A vacuum chamber has to be lowered into its cabinet by a hoist, and this part gives the hoist its hold. It stays on the chamber for good.

Datum: the chamber's vertical axis and the upper face of its top plate. The plate is 304, 20 mm thick, and its rear edge is an arc of 157.5 mm radius about the axis. It seals the vacuum, so it must not be pierced.

Two M8 eye bolts, each with 13 mm of thread, go in from above. They stand 207 mm from the axis and 34 mm apart, to either side of a line that points rearward and 16° to the left. Clamps of a pump port pass 31 mm below the plate's upper face.

Reckon with the chamber's whole weight on this part: about 60 kg, an estimate still to be weighed. We build 40 chambers a year.

Since the lug stays on a 304 plate for good, I make it of 304 too and TIG weld it to the plate's rim. It is laser-cut from 15 mm plate and tapped.

The inner edge follows the rim's 157.5 mm radius and touches it over a chord of 56 mm. Nothing enters the plate, so the vacuum wall stays whole.

Strength does not set the thickness. With 590 N at the eyes, and a lever of 52 mm to the farthest part of the joint, bending gives 590 × 52 / (56 × 15²/6) = 15 MPa. The eye bolts set it: 15 mm takes their 13 mm of thread in full.

The top lies flush with the plate, which leaves 16 mm over the pump port's clamps. The outer edge is 222 mm from the axis, so 11 mm of metal remains outside the threads. The lug is 56 mm wide.

By itself this lug can't lower the chamber upright. The centre of gravity, reckoned from the weights of the parts, lies about 215 mm inward of the eyes and 300 mm below their rings, so the chamber would hang atan(215/300) = 36° askew. So I ask the door flange's designer for a second hold beyond the centre of gravity: one more M8 eye bolt, in a thread 15 mm deep in the upper edge of the 20 mm thick flange, 142 mm in front of the axis and 25 mm to the right. The flange has 40 mm of metal above its opening there, so the vacuum wall stays whole. A three-leg sling then takes this lug's two eyes and the flange's one, its legs set so that the hook stands over the centre of gravity and none leans more than 45°. Until the flange has that thread, the chamber must not be hoisted.

The model, in build123d:

```python
"""Lifting lug."""

from functools import cache
from build123d import *

CHAMBER_R = 152.5
SHELL_T = 5
LUG_W = 56
LUG_OUT = 222
LUG_T = 15
ADD, CUT = Mode.ADD, Mode.SUBTRACT
HERE = Location()
BOTH = (-1, 1)


def outline(points, plane=Plane.XY):
    """A sketch through (u, v) corners; (u, v, r) is rounded, and (u, v, -c) chamfered."""
    with BuildSketch(plane) as sketch:
        Polygon(*[point[:2] for point in points], align=None)
        for u, v, *size in points:
            if size and size[0]:
                (fillet if size[0] > 0 else chamfer)(sketch.vertices().sort_by_distance((u, v, 0))[0], abs(size[0]))
    return sketch.sketch


def oblong(u0, u1, v0, v1, r=0):
    return [(u0, v0, r), (u1, v0, r), (u1, v1, r), (u0, v1, r)]


def prism(points, start, end, plane=Plane.XY, mode=ADD):
    extrude(outline(points, plane.offset(start)), amount=end - start, dir=plane.z_dir, mode=mode)


def block(x0, x1, y0, y1, z0, z1, r=0, mode=ADD):
    prism(oblong(x0, x1, y0, y1, r), z0, z1, mode=mode)


def rod(d, z0, z1, places=(HERE,), mode=ADD):
    with Locations(*places), Locations((0, 0, (z0 + z1) / 2)):
        Cylinder(d / 2, z1 - z0, mode=mode)


def bore(d, z0, z1, places=(HERE,)):
    rod(d, z0, z1, places, CUT)


@cache
def make_lug():
    with BuildPart() as lug:
        block(CHAMBER_R - 10, LUG_OUT, -LUG_W / 2, LUG_W / 2, -LUG_T, 0)
        bore(2 * (CHAMBER_R + SHELL_T), -LUG_T, 0)
        bore(8, -LUG_T, 0, [(LUG_OUT - 15, j * 17) for j in BOTH])  # for lifting eyes
    return lug.part


result = make_lug()
```
